When a spraying drone's arm is folded for the road, something has to hold it to the frame. Design that holder.

The arm is a 40 mm carbon tube. It swings in sideways from outside and comes to rest with its axis 44 mm out from the side beam's flat outer face. Two M4 threads in that face lie 32 mm apart on a line parallel to the tube, with their midpoint 61 mm below the tube's axis (above it for the rear arms, where the piece is turned over). The beam's face is 50 mm high, and its length is canted 19.5° to the line of the threads.

It must hold the arm against a pull of about 40 N on a rough track, yet let go by hand without a tool, several times a day for years. Sun, dust and fertiliser mist reach it. We need 12,000 a year.

A snap fit that is worked daily wants a tough, springy plastic, so I mould it in PA6. The grade is black and UV-stabilised, because plain PA6 grows brittle in the sun.

The jaw is 40.5 mm across, open outward. A lower lip guides the tube in, and a finger about 4.6 mm thick over the tube's crown closes above it. The finger's tip stands some 3.4 mm below the crown, so the tube lifts it by that much to pass. I estimate a hold of 45 N or more at the clip; friction decides it, so it is to be tested.

The body is 21 mm wide, parted in the middle, with pockets from both sides that leave a 3 mm web and ribs. This keeps the walls thin enough to mould without sinks.

The foot is 3.5 mm thick and 42 x 44 mm. Its corners are cut off, because at 19.5° full corners would stick out past the 50 mm face.

The model, in CadQuery:

```python
"""Arm clip. A ribbed jaw and a springy finger, on a foot with two screws."""

import math
import cadquery as cq

DRAFT = 0.7
M4_CLEAR = 4.5
BEAM_X = 152
PIVOT_X = 185
HINGE_CANT = 19.5  # against the beams, so that folded arms pass each other
ARM_SWEEP, ARM_FOLD, ARM_V = 40.5, 128.5, -5
CLIP_REACH, CLIP_T, CLIP_JAW = 172, 21, 40.5
CLIP_EDGE = [
    (3, -80), (11, -80), (23, -52), (63, -30), (66, -28), (66, -24), (57, -20.4), (45, -20), (45, 0), (50, 16), (54, 16), (66, 21),
    (65, 23.5), (55, 22), (46, 24.8), (35, 25), (24, 20), (9.5, 4), (3, -24),
]
CLIP_FOOT, CLIP_SCREW = (42, 44, 3.5), 16
CLIP_CELLS = [
    [(3.6, -77), (9, -77), (19, -53.5), (3.6, -53.5)], [(3.6, -51), (19.5, -51), (19.5, -36.5), (6.5, -36.5), (3.6, -40)], [(22, -49), (34.5, -42.5), (34.5, -36.5), (22, -36.5)],
    [(6.5, -34), (19.5, -34), (19.5, -19), (6.5, -22)], [(22, -34), (34.5, -34), (34.5, -21.5), (28, -17), (22, -18.5)], [(37, -41), (48.5, -34.5), (48.5, -23.5), (37, -22.5)],
    [(51, -33), (62.5, -26.5), (56.5, -23.5), (51, -23.5)], [(7.5, -19), (25.5, -14.5), (22, -7), (21, -1.5), (11.5, -1.5)],
    [(12, 1), (20.7, 1), (22, 7.5), (19, 10.5), (12.5, 3)], [(20.5, 13), (23, 10), (27, 16), (33, 20), (32, 21.7), (25, 18)], [(34, 20.3), (40, 22), (40, 23), (34, 22.6)],
]
CLIP_WEB = 3


def sin(angle):
    return math.sin(math.radians(angle))


def cos(angle):
    return math.cos(math.radians(angle))


def tan(angle):
    return math.tan(math.radians(angle))


SIDES = (1, -1)  # the two ways along the tube
CLIP_X = PIVOT_X + CLIP_REACH * cos(ARM_FOLD - ARM_SWEEP) - ARM_V * sin(ARM_FOLD - ARM_SWEEP) - BEAM_X
CLIP_DROP = CLIP_REACH * tan(HINGE_CANT)


def outline(points, radius):
    return cq.Sketch().polygon([*points, points[0]]).vertices().fillet(radius)


def mirrored(half):
    """A whole outline from its half above the first axis."""
    return [*half, *((a, -b) for a, b in reversed(half))]


wide, high, thick = CLIP_FOOT

# One half of the clip, from the parting plane to its side face
clip = cq.Workplane("XZ").placeSketch(outline(CLIP_EDGE, 0.8)).extrude(CLIP_T / 2, taper=DRAFT)
face = cq.Workplane("XZ", origin=(0, -CLIP_T / 2, 0))
jaw = face.center(CLIP_X, 0).circle((CLIP_JAW + CLIP_T * tan(DRAFT)) / 2).extrude(-CLIP_T / 2, taper=DRAFT)
clip = clip.cut(jaw)
for cell in CLIP_CELLS:
    pocket = (
        cq.Workplane("XZ", origin=(0, -CLIP_T / 2, 0))
        .polyline(cell)
        .close()
        .extrude(-(CLIP_T - CLIP_WEB) / 2, taper=DRAFT)
    )
    clip = clip.cut(pocket)
clip = clip.mirror("XZ", union=True)

# The foot, with its screw holes
sole = outline(mirrored([(-wide / 2, 7), (-CLIP_T / 2, high / 2 + 1), (CLIP_T / 2, high / 2 + 1), (wide / 2, 7)]), 2)
screws = (
    cq.Workplane("YZ")
    .pushPoints([(side * CLIP_SCREW, 0) for side in SIDES])
    .circle(M4_CLEAR / 2)
    .extrude(2 * thick)
)
foot = (
    cq.Workplane("XZ")
    .rect(2 * thick, high)
    .extrude(wide, taper=DRAFT)
    .mirror("XZ", union=True)
    .intersect(cq.Workplane("YZ").placeSketch(sole).extrude(2 * thick))
    .cut(screws)
    .translate((0, 0, -CLIP_DROP))
)

result = clip.union(foot)
```
